- Hangs under the cranks of two door drives in a food cabinet's ceiling. It keeps fingers out of them and their wear off the dishes.
- Datum: the cabinet's centre line at the ceiling's underside; y to the rear from the door hinges, z up.
- Cranks: shafts at x = ±85, y = 58. Each sweeps a radius of 73 mm, from straight back to outwards; the lowest moving part is at z = -22.2. Each sits on a clutch that slips at 2 N m, and a link joins its pin, 62 mm from the shaft, to its door's lug, across the guard's front edge.
- Doors: their drive lugs reach back to y = 22 when shut.
- Four M4 posts end at z = -25.2, at x = ±46, y = 126 and x = ±184, y = 50.
- Room: side walls at x = ±202; dishes need the space below z = -49.
- Load: a hand's push. Steam and wiping.
- 200 a year.

The guard has to be smooth and easy to take down, so it is a laser-cut sheet on the four posts. I choose clear acrylic because a technician can then see a loose link without removing it.

The sweep sets the depth. The cranks reach y = 131, and the sheet runs from y = 28 to 140. Its front edge stays 6 mm behind the lugs, which swing forwards as the doors open. At 392 mm wide it leaves 6 mm at each wall.

It lies on the posts' ends, 3 mm below the lowest moving part. A thickness of 10 mm puts its underside at z = -35.2, well above the dishes. With its rear strip the sheet weighs about 550 g, so four M4 screws in 4.5 mm holes carry it easily. They have to be 16 mm long, to hold by 6 mm in the posts: the cabinet's designer is asked to change the present M4 × 10 screws to M4 × 16. The corners are rounded to 8 mm for cleaning hands.

A hand's push sets the thickness. Between a front and a rear post, 158 mm apart, 50 N bends a 3 mm sheet by about 50 × 158³ / (48 × 3200 × 252) = 5 mm, and more at the middle of the front edge, so it would be pressed onto the moving parts 3 mm above it. At 10 mm it bends 37 times less. The worst place is the middle of the front edge: the front posts are 368 mm apart and stand 76 mm ahead of the rear ones, and a push there lies 98 mm ahead of them. So the sheet still rises there by about 50 × (98 / 76)² × 368³ / (48 × 3200 × 9333) = 3 mm. No moving part lies above that place, and under the clutches the sheet rises about half as much, which leaves 1.5 mm.

A flat sheet alone would leave its rear edge open for 25 mm up to the ceiling, and the cranks pass 9 mm ahead of that edge. So a strip 22 mm high and 3 mm thick is cemented upright on the sheet, flush with the rear edge. It leaves 3 mm to the ceiling and 6 mm to the cranks. Its ends are filed to the sheet's rounded corners, so that only 8 mm stays open at each wall. Sheet and strip are annealed at 80 °C first, or the cement would craze their laser-cut edges.

The guard still doesn't keep all fingers out. The front has to stay open for the links, so with the doors open a finger can still reach the cranks there. Only the clutches spare it: they slip at 2 / 0.062 = 32 N on a crank's pin, and nearer the shaft the force is higher. The lead engineer has to decide whether that is enough, or whether the clutches must slip earlier.

CAD program (build123d, mm):

```python
"""Linkage guard."""

from functools import cache
from build123d import *

SIDES = (1, -1)
CLEAR = {3: 3.4, 4: 4.5, 5: 5.5, 6: 6.6, 8: 9}  # ISO 273 medium
GUARD = (392, 112, 10)
GUARD_STRIP = (3, 22)  # thickness and height of the strip on its rear edge
GUARD_Y = -202
GUARD_POSTS = [(46, -160), (184, -236)]


def holes(places, d, depth=None):
    with Locations(*places):
        Hole(d / 2, depth)


GUARD_SCREWS = [(s * x, y) for s in SIDES for x, y in GUARD_POSTS]


@cache
def make_linkage_guard():
    """Hangs under both clutches and cranks: it keeps fingers out of them, and their wear off the food.
    The strip that closes its rear is cut separately and cemented on.
    Origin in the middle of the sheet's underside, which is y = 84, z = -35.2 from the brief's datum.
    GUARD_Y and GUARD_POSTS count y from the cabinet's middle, 286 behind the door hinges."""
    with BuildPart() as guard:
        with BuildSketch():
            RectangleRounded(*GUARD[:2], 8)
        extrude(amount=GUARD[2])
        with BuildSketch(Plane.XY.offset(GUARD[2])):
            RectangleRounded(*GUARD[:2], 8)
            with Locations((0, -GUARD_STRIP[0])):
                Rectangle(2 * GUARD[0], GUARD[1], mode=Mode.SUBTRACT)
        extrude(amount=GUARD_STRIP[1])
        holes([(x, y - GUARD_Y) for x, y in GUARD_SCREWS], CLEAR[4])
    return guard.part


result = make_linkage_guard()
```
